The strap that closes an arm cuff is anchored on the side of a metal box, and this part holds its end there.

- Strap: loop cloth, 38 mm wide and 1.5 mm thick, punched with three holes. Its end lies 5.4 mm beyond the row of holes.
- Seat: a flat about 44 mm long and 12 mm high. The row of holes runs along it, 5.5 mm from the upper edge.
- Three M3 threads, 5.5 mm deep, 10 mm apart, the middle one at the centre of the flat; M3 × 8 button-head screws.
- Strap pull: up to 29 N, square to the row.
- Sleeves and skin brush past it; sweat.
- 1,000 a year.

The job is to spread three screws over the whole width of a soft strap, and a flat strip does that. It is laser-cut from 5052 sheet, then tumbled to take off the sharp edges and anodised against sweat. No tool is needed.

At 44 mm it passes the 38 mm strap by 3 mm on each side, so the cloth's edges are held too. It is 10 mm high, which stays within the 5.5 mm above the screws. Corners of 3 mm radius don't catch a sleeve.

The strip is 2.0 mm thick, a usual stock size of 5052 sheet. With the 1.5 mm cloth that leaves 4.5 mm of an M3 × 8 screw in the 5.5 mm thread. The three 3.4 mm holes are cut along with the outline.

The model, in CadQuery:

```python
"""Strap clamp."""

import cadquery as cq

CLEAR = {2.5: 2.9, 3: 3.4, 4: 4.5, 5: 5.5}  # ISO 273, medium
CLAMP_L = 44
CLAMP_W = 10
CLAMP_T = 2  # stock sheet
CLAMP_PITCH = 10

CLAMP_SCREWS = [(CLAMP_PITCH * k, 0) for k in (-1, 0, 1)]

clamp = (
    cq.Workplane("XY")
    .rect(CLAMP_L, CLAMP_W)
    .extrude(CLAMP_T)
    .edges("|Z")
    .fillet(3)
    .faces(">Z")
    .workplane(origin=(0, 0, CLAMP_T))
    .pushPoints(CLAMP_SCREWS)
    .hole(CLEAR[3])
)

result = clamp
```
